An air cylinder, 29 mm square with an 18 H8 bore, is carried on a gripper's jaw by this part, which also guides the 6 mm piston rod in a sintered bush (6 × 8 × 6 mm) and must let the space ahead of the piston breathe. Datums are the cylinder's axis and front face: two M3 screws come through the cylinder at opposite corners of a 20 mm square, projecting 5.5 mm, and the jaw's seat lies in the front-face plane, with two M3 screws 19 mm from the axis, 3 mm above and 5 mm below it, projecting 5 mm, and a locating wall at 21.5 mm. A 10 mm rubber washer on the rod strikes the part when the jaws open, with up to 11.5 N of thrust; moving parts come within 9 mm of the front-face plane, and 3,000 a year are required.

Since the cylinder needs a front end anyway, one plate can be both cover and bracket. It is milled from 6061-T6, black anodised, 6 mm thick and 26 mm square, inside the cylinder's outline.

A pilot of 17.95 mm, 2.5 long, enters the bore and centres the plate. The rod bush is pressed in from the pilot's face, so the rod is guided on the cylinder's own axis. A 2.5 mm hole 6.8 mm off the axis is the vent, just outside the 10 mm washer so that it stays open. With no pressure on this side, a rod seal would only add friction.

A tongue 14 mm wide reaches to the jaw, and its edge bears on the locating wall. At its screw holes, 11.5 N × 19 mm = 218 N·mm on 8 × 6 mm of metal gives about 5 MPa. All four screw holes are tapped through, so no nuts are needed.

The model, in FreeCAD:

```python
"""Cylinder bracket. Carries the cylinder on the right jaw and shuts its front end: the pilot enters the bore and holds the rod bush. That side is vented, so a rod seal would only take from the thrust.

The origin is on the cylinder's axis, in its front-face plane; x is up, +z leads away from the cylinder, and the jaw lies toward -y."""

import FreeCAD as App
import Part
from FreeCAD import Vector

BREAK = 0.3
M3 = 3
JAW_T = 13  # the jaw, front to back; its back is the locating wall
EAR_SCREW_Y, EAR_SCREW_Z = 9, (3, -5)
CYL_X, CYL_Y = 6, 28  # the plate's thickness, and the cylinder's axis behind the jaw's mid-plane
MOUNT_PITCH = 20
PILOT_D, PILOT_H = 17.95, 2.5  # of the bracket, which is also the front cover
VENT_D, VENT_AT = 2.5, 6.8  # the rod side breathes through the bracket
ROD_BUSH_D = 8
ROD_BUSH_L = 6
ROD_PASSAGE_D = 6.5
BRACKET_W, BRACKET_T = 26, CYL_X
BRACKET_R, BRACKET_EDGE_R, BRACKET_FILLET = 3, 1, 3.5
TONGUE_EDGE, TONGUE_R = 3, 1.5  # beside the ear's screws
EAR_SCREWS = [(z, EAR_SCREW_Y - CYL_Y) for z in EAR_SCREW_Z]
MOUNT_HOLES = [(a * MOUNT_PITCH / 2, b * MOUNT_PITCH / 2) for a, b in ((1, 1), (-1, 1), (-1, -1), (1, -1))]
MOUNT_SCREWS = MOUNT_HOLES[::2]


def bore(d, length, mouth=BREAK):
    """Cutter from z = 0 down: a bore with its lead-in."""
    r = d / 2
    lead_in = Part.makeCone(r, r + mouth, mouth, Vector(0, 0, -mouth))
    return Part.makeCylinder(r, length, Vector(0, 0, -length)).fuse(lead_in)


def hole(d, x, y):
    """Cutter right through the plate and the pilot."""
    return Part.makeCylinder(d / 2, PILOT_H + BRACKET_T + 2, Vector(x, y, -PILOT_H - 1))


def upright_edges(shape):
    """The plate's edges along z, known by their centres at half its thickness."""
    return [e for e in shape.Edges if abs(e.CenterOfMass.z - BRACKET_T / 2) < 1e-4]


def tongue(length):
    """The end that lies on the seat of the jaw's ear, its edge against the locating wall."""
    width = max(EAR_SCREW_Z) - min(EAR_SCREW_Z) + 2 * TONGUE_EDGE
    corner = Vector(min(EAR_SCREW_Z) - TONGUE_EDGE, JAW_T / 2 - CYL_Y, 0)
    box = Part.makeBox(width, length, BRACKET_T, corner)
    return box.makeFillet(TONGUE_R, upright_edges(box))


def bracket_plate():
    half = BRACKET_W / 2
    plate = Part.makeBox(BRACKET_W, BRACKET_W, BRACKET_T, Vector(-half, -half, 0))
    plate = plate.makeFillet(BRACKET_R, [e for e in upright_edges(plate) if abs(e.CenterOfMass.y - half) < 1e-4])
    plate = plate.makeFillet(BRACKET_EDGE_R, [e for e in upright_edges(plate) if abs(e.CenterOfMass.y + half) < 1e-4])
    plate = plate.fuse(tongue(CYL_Y - JAW_T / 2)).removeSplitter()
    inner = [e for e in upright_edges(plate)
             if abs(e.CenterOfMass.y + half) < 1e-4 and abs(e.CenterOfMass.x) < MOUNT_PITCH / 2]
    return plate.makeFillet(BRACKET_FILLET, inner)


pilot = Part.makeCylinder(PILOT_D / 2, PILOT_H, Vector(0, 0, -PILOT_H))
pilot = pilot.makeChamfer(BREAK, [e for e in pilot.Edges if abs(e.CenterOfMass.z + PILOT_H) < 1e-4])
bracket = bracket_plate().fuse(pilot).removeSplitter()

bush_bore = bore(ROD_BUSH_D, ROD_BUSH_L)
bush_bore.Placement = App.Placement(Vector(0, 0, -PILOT_H), App.Rotation(Vector(1, 0, 0), 180))

bracket = bracket.cut(hole(ROD_PASSAGE_D, 0, 0))
bracket = bracket.cut(bush_bore)
bracket = bracket.cut(hole(VENT_D, -VENT_AT, 0))
for x, y in MOUNT_SCREWS + EAR_SCREWS:
    bracket = bracket.cut(hole(M3, x, y))

result = bracket.removeSplitter()
Part.show(result)
```
